A satellite receiver sits inside a drone's wing, close under the top skin, where no metal covers it. It needs a housing that also props the two thin skins apart. The datum is the leading edge and the chord line, on the wing's centreline.

- Receiver: 38 mm in diameter, 12 mm high, centred 172 mm aft. It goes in from below through a 39 mm hole in the lower skin, must stop with its top 34 mm above the chord line, and is held by peelable silicone.
- Inside faces of the skins at that place: 36.6 mm above and 8 mm below.
- A 32 mm tube crosses in front, centred 125 mm aft; a spar's web stands at 216 mm aft; ribs stand 83.5 mm out on each side.
- One thin lead arrives from the front, low down and a little to starboard.
- Everything but the receiver goes in before the wing is closed.
- 60 a year.

The housing must locate the receiver, hide no sky from it and hold two curved skins apart. PA12 does this in one piece: it is transparent to radio, and sintering follows the skins' curves without a tool.

The core is a tube with a 38.6 mm bore and a 2 mm wall. The receiver slides up until it meets a ledge 34 mm above the chord line. The ledge is 5 mm wide and leaves a 28.6 mm opening above the antenna.

The upper skin's inside falls to 34.3 mm at the receiver's rear edge, so a full ledge would be only 0.2 mm thick where it joins the wall there, too thin to sinter. The ledge is therefore cut away behind 185 mm aft: what stays is at least 1 mm thick, runs round nearly three quarters of the bore and still stops the receiver at 34 mm. And a sintered bore of this size can come out 0.3 mm small, which at 38.2 mm would jam the 38 mm receiver: at 38.6 mm it still slides in, and the bore is still inside the skin's 39 mm hole.

Two thin webs cross at the tube and reach from skin to skin. One runs fore and aft from 142 to 216 mm, between tube and spar. The other runs 82 mm to each side, just short of the ribs. Both are 2 mm thick, and the long one has a 28 mm hole each side to save mass. A 7 mm notch low in the front of the wall lets the lead in.

The part in OpenSCAD (millimetres):

```openscad
// Receiver well. Stands between the skins at the wing's crest, clear of the spars; the receiver goes in from below, up to a ledge.

$fn = 96;
eps = 0.01;

BOND = 0.1;
RIB = 3;
CHORD = 360;
SKIN = 0.75;
EDGE = 1.0;
UPPER = [[0, 0], [0.01, 1.8], [0.025, 3.0], [0.05, 4.5], [0.1, 6.5], [0.17, 8.4], [0.28, 10.1], [0.38, 10.6], [0.48, 10.1], [0.6, 8.2], [0.7, 6.0], [0.8, 3.8], [0.9, 1.8], [1, 0]];
LOWER = [[0, 0], [0.01, 1.1], [0.025, 1.7], [0.05, 2.3], [0.1, 3.0], [0.17, 3.4], [0.24, 3.5], [0.3, 3.45], [0.35, 3.2], [0.4, 2.8], [0.5, 2.0], [0.6, 1.2], [0.7, 0.4], [0.78, 0], [1, 0]];
MAIN_SPAR = 0.15;
AFT_SPAR = 0.6;
BOX_W = 28;
CENTRE_RIB_X = 85;
JOINER_Y = 125;
CENTRE_SLEEVE_D = 32;
RECEIVER = [38, 12];
RECEIVER_Y = 172;
RECEIVER_Z = 22;
WELL_WALL = 2;
WELL_SLIP = 0.6;  // the receiver's play in its bore, which may sinter 0.3 small
LEDGE_END = 185;  // behind the ledge's end the skin is too close above it

function rate(table, i) = (table[i + 1][1] - table[i][1]) / (table[i + 1][0] - table[i][0]);
function blend(a, b) = a * b > 0 ? 2 * a * b / (a + b) : 0;
function tanh(x) = 1 - 2 / (exp(2 * x) + 1);

// The value of a table at x, on a curve through its rows that never overshoots them.
function curve(table, x) =
    let (
        end = len(table) - 2,
        k = min(max(len([for (r = table) if (r[0] <= x) 1]) - 1, 0), end),
        h = table[k + 1][0] - table[k][0],
        t = (x - table[k][0]) / h,
        p = blend(rate(table, max(k - 1, 0)), rate(table, k)),
        q = blend(rate(table, k), rate(table, min(k + 1, end)))
    )
    (1 + 2 * t) * pow(1 - t, 2) * table[k][1] + t * pow(1 - t, 2) * h * p
    + t * t * (3 - 2 * t) * table[k + 1][1] + t * t * (t - 1) * h * q;

function steps(a, b, count) = [for (k = [0 : count]) a + (b - a) * k / count];

function by_root(table) = [for (r = table) [sqrt(r[0]), r[1]]];

// Of a skin's outside above the chord plane.
function height(table, chord, share) =
    let (root = sqrt(max(share, 0)))
    chord * curve(by_root(table), root) / 100 + EDGE * tanh(10 * root);

// One side of a section from first to last share of the chord, as [y, z] with z up, moved in by inset.
function foil(table, chord, inset, first, last) = [
    for (root = steps(sqrt(first), sqrt(last), 44))
        let (
            a = pow(root - 0.002, 2),
            b = pow(root + 0.002, 2),
            way = [chord * (b - a), height(table, chord, b) - height(table, chord, a)],
            tangent = way / norm(way)
        )
        [chord * root * root + inset * tangent[1], height(table, chord, root * root) - inset * tangent[0]]
];

// A section between two shares of the chord.
module section(chord, inset, first, last) {
    top = foil(UPPER, chord, inset, first, last);
    bottom = foil(LOWER, chord, inset, first, last);
    polygon(concat(top, [for (i = [len(bottom) - 1 : -1 : 0]) [bottom[i][0], -bottom[i][1]]]));
}

module slab(x, y, z) {
    translate([x[0], y[0], z[0]])
        cube([x[1] - x[0], y[1] - y[0], z[1] - z[0]]);
}

// An upright rod on the receiver's axis.
module rod(d, bottom, top) {
    translate([0, RECEIVER_Y, bottom])
        cylinder(d = d, h = top - bottom);
}

BOX_REAR = MAIN_SPAR * CHORD + BOX_W / 2;

// The centre wing's inside, from front to rear.
module rib_outline(front, rear) {
    intersection() {
        translate([front, -50]) square([rear - front, 100]);
        section(CHORD, SKIN + BOND, front / CHORD - 0.03, rear / CHORD + 0.03);
    }
}

bore = RECEIVER[0] + WELL_SLIP;
ledge = RECEIVER_Z + RECEIVER[1];

difference() {
    intersection() {
        union() {
            rod(bore + 2 * WELL_WALL, -20, 50);
            slab([-WELL_WALL / 2, WELL_WALL / 2], [BOX_REAR, CHORD], [-20, 50]);
            slab([-CENTRE_RIB_X + RIB, CENTRE_RIB_X - RIB], [RECEIVER_Y - WELL_WALL / 2, RECEIVER_Y + WELL_WALL / 2], [-20, 50]);
        }
        rotate([90, 0, 90])
            linear_extrude(height = 2 * CENTRE_RIB_X, center = true)
                rib_outline(JOINER_Y + CENTRE_SLEEVE_D / 2 + 1, AFT_SPAR * CHORD - BOND);
    }

    // the receiver's bore, and the opening inside the ledge
    rod(bore, -20, ledge);
    rod(bore - 10, 0, 50);

    // behind the ledge's end
    intersection() {
        rod(bore, ledge - eps, 50);
        slab([-bore, bore], [LEDGE_END, LEDGE_END + bore], [0, 60]);
    }

    // holes through the cross wall
    for (side = [1, -1])
        translate([side * 52, RECEIVER_Y, 14])
            rotate([90, 0, 0])
                cylinder(d = 28, h = 4, center = true);

    // notch in the well's front, at the bottom
    slab([-12, -5], [JOINER_Y, RECEIVER_Y], [-20, -3]);
}
```
